This piece holds the upper end of a drive wheel's spring and damper. Two go into each robot, so 6,000 a year.

It stands on a 4 mm steel base plate that has two M4 threads, 40 mm apart fore and aft. Measure from the point midway between them on the plate's top. The damper's upper pin is 83.5 mm above it, and the damper's middle plane lies 31 mm inboard. The pin is a shoulder screw, lying across the robot. Its shoulder ends 15 mm outboard of the damper's middle plane, and its M6 end goes on outboard with a lock nut.

Spring and damper together push the pin up with 400 N at worst, as the wheel hits a sill. The wheel's opening in the plate starts 16.8 mm outboard of the datum. Expect floor dust and some wet from mopping.

The pin needs one upright face, and the plate needs one foot. That is an angle with a single bend, laser-cut from 4 mm S235 and zinc plated against mop water.

The upright's face stands 16 mm inboard of the screws, exactly where the pin's shoulder ends, so the lock nut clamps the sheet against the shoulder. The hole is 6.2 mm. The foot turns outboard and ends 10 mm past the screws, short of the wheel's opening.

The load acts 15 mm off the face, or 17 mm from the middle of the sheet: 400 x 17 = 6.8 N m. At the pin the upright is 26 mm wide less the hole, with a section modulus of 53 mm³, so it bears about 128 MPa of its 235. Toward the foot it widens to 60 mm.

The foot pries about its outer edge. Each M4 screw takes 400 x 41 / 10 / 2 = 820 N, well within its preload.

CAD program (CadQuery, mm):

```python
"""Damper tower. Its origin lies on the plate's top, in the plane of the upright's inboard face,
16 mm inboard of the brief's datum; x points outboard and z up."""

import cadquery as cq

SIDES = (-1, 1)
CLEAR = {3: 3.4, 4: 4.5, 5: 5.5, 6: 6.6}  # clearance holes, ISO 273 medium
WHEEL_D = 165
AXLE_Z = WHEEL_D / 2
ARM_TAIL = (60, -10)
DAMPER_LONG = 120
TOWER_PITCH = 20
TOWER_FOOT = 16
DAMPER_Z = AXLE_Z + ARM_TAIL[1]
BASE_Z = 105
BASE_THICK = 4
BASE_TOP = BASE_Z + BASE_THICK


t, pin = BASE_THICK, DAMPER_Z + DAMPER_LONG - BASE_TOP

# Sheet bent at an inside radius of its thickness
sheet = (
    cq.Workplane("XZ")
    .moveTo(0, pin + 11)
    .lineTo(0, 2 * t)
    .tangentArcPoint((2 * t, 0), relative=False)
    .lineTo(TOWER_FOOT + 10, 0)
    .lineTo(TOWER_FOOT + 10, t)
    .lineTo(2 * t, t)
    .tangentArcPoint((t, 2 * t), relative=False)
    .lineTo(t, pin + 11)
    .close()
    .extrude(30, both=True)
)

# Tapered outline of the upright, seen along x
outline = (
    cq.Workplane("YZ", origin=(-1, 0, 0))
    .polyline([(30, -1), (30, 22), (10, pin + 11), (-10, pin + 11), (-30, 22), (-30, -1)])
    .close()
    .extrude(41)
    .edges("|X").edges(">>Z[1]").fillet(10)
    .edges("|X").edges(">Z").fillet(8)
)

pin_hole = cq.Workplane("YZ").moveTo(0, pin).circle(6.2 / 2).extrude(t)
foot_holes = (
    cq.Workplane("XY")
    .pushPoints([(TOWER_FOOT, k * TOWER_PITCH) for k in SIDES])
    .circle(CLEAR[4] / 2)
    .extrude(t)
)

tower = sheet.intersect(outline).cut(pin_hole).cut(foot_holes)

result = tower
```
